Design the post that carries a wafer conveyor above a cast base. Datum: centre of the foot's underside; y runs along the conveyor.

- Base: flat pad, 74 x 22 mm, M5 threads at x = ±28.
- Conveyor beam: 40 mm wide, underside at z = 162, M4 screws from above at x = ±12, entering 8 mm.
- Belts, 3 mm thick, run beside the beam at x = ±24; their underside is at z = 160.
- One post in four also carries a small air slide on its face, by four M3 screws from behind at x = ±9, z = 102 and 126.
- Load: a 50 N push at the top, any direction, during service.
- Clean room; no flaking surface.
- 480 a year, all alike if possible.

With 480 a year and straight outlines, the post is milled from 6061 and left bare, so there is no coating to flake. All four get the air slide's holes, which saves a second version.

The upright is 38 mm wide, because the belts' inner edges are at 22.5 mm and need clearance: 3.5 mm remains each side. It is 16 mm deep. A 50 N push along the conveyor bends it at the foot with 50 × 152 = 7,600 N mm; divided by 38 × 16² / 6 that is 4.7 MPa.

The foot is 70 mm wide and 10 mm thick. Its inner corners have a 4.2 mm radius, which ends at 23.2 mm, just short of the M5 heads at 23.75 mm. The top threads are 12 mm deep for screws that enter 8 mm.

The part in FreeCAD (millimetres):

```python
"""Track post."""

import FreeCAD as App
import Part
from FreeCAD import Vector

UP, DOWN, FRONT = Vector(0, 0, 1), Vector(0, 0, -1), Vector(0, -1, 0)

CLEARANCE = {3: 3.4, 5: 5.5}
BASE_Z = 665
PAD_H = 11
PAD_Z = BASE_Z + PAD_H
TRACK_Z = 838
POST_FOOT_HOLES = [(-28, 0), (28, 0)]
POST_TOP_HOLES = [(-12, 0), (12, 0)]
AIR_SLIDE_Z = 790
AIR_SLIDE_HOLES = [(-9, -12), (-9, 12), (9, -12), (9, 12)]


def mirrored(half):
    """A closed outline from its right half."""
    points = half + [(-x, z) for x, z in reversed(half)]
    return points + points[:1]


def drill(d, depth, points, way=DOWN):
    return [Part.makeCylinder(d / 2, depth, p, way) for p in points]


def make_track_post():
    h = TRACK_Z - PAD_Z
    profile = mirrored([(35, 0), (35, 10), (19, 10), (19, h)])
    wire = Part.makePolygon([Vector(x, -8, z) for x, z in profile])
    post = Part.Face(wire).extrude(Vector(0, 16, 0))

    corners = [Vector(-19, 0, 10), Vector(19, 0, 10)]
    edges = [e for e in post.Edges if any(e.CenterOfMass.distanceToPoint(c) < 1e-4 for c in corners)]
    post = post.makeFillet(4.2, edges)

    holes = drill(CLEARANCE[5], 10, [Vector(x, y, 10) for x, y in POST_FOOT_HOLES])
    holes += drill(4, 12, [Vector(x, y, h) for x, y in POST_TOP_HOLES])
    holes += drill(CLEARANCE[3], 16, [Vector(x, 8, AIR_SLIDE_Z - PAD_Z + z) for x, z in AIR_SLIDE_HOLES], FRONT)
    return post.cut(holes)


result = make_track_post()
Part.show(result)
```
